Copper wire will be wound tightly through the eye of a steel ring core, and must never touch the steel. This part insulates the wall of the eye. The eye is 100 across and 70 long, with sharp edges.

Flat insulating rings will cover the core's two faces, and must be able to lie flat and reach over your part's ends. Tape then binds everything, and varnish is baked in. The wire sees 280 V in service and 400 V in a supply fault, at up to 155 °C. Every millimetre here is lost to the windings, so leave a bore of at least 97. We wind 3,000 cores a year.

The heat rules out ordinary films and card, so this is a tube wound from aramid paper, which stays tough at 155 °C and soaks up varnish.

Its outside is 100, to lie on the eye's wall, and its wall is 0.8. Even at 400 V that is only 500 V/mm, which dry aramid paper stands with ease. The thickness is there for the wire's pressure more than for the voltage. The bore is 98.4, so the windings lose only 1.6 of the eye's diameter.

The tube is exactly as long as the core, 70. Its ends are then flush with the faces, and the flat rings cover the joint and the steel's edge together. A longer tube would hold the rings off the steel.

The part in CadQuery (millimetres):

```python
"""Core liner."""

import cadquery as cq

CORE = (50, 95, 70, 0, 0)
CORE_BOARD = 0.8  # insulation all round the core
INSULATED_CORE = (CORE[0] - CORE_BOARD, CORE[1] + CORE_BOARD, CORE[2] + 2 * CORE_BOARD, 0, 0)

inner, outer, height = INSULATED_CORE[0], CORE[0], CORE[2]

result = (
    cq.Workplane("XY")
    .workplane(offset=-height / 2)
    .circle(outer)
    .circle(inner)
    .extrude(height)
)
```
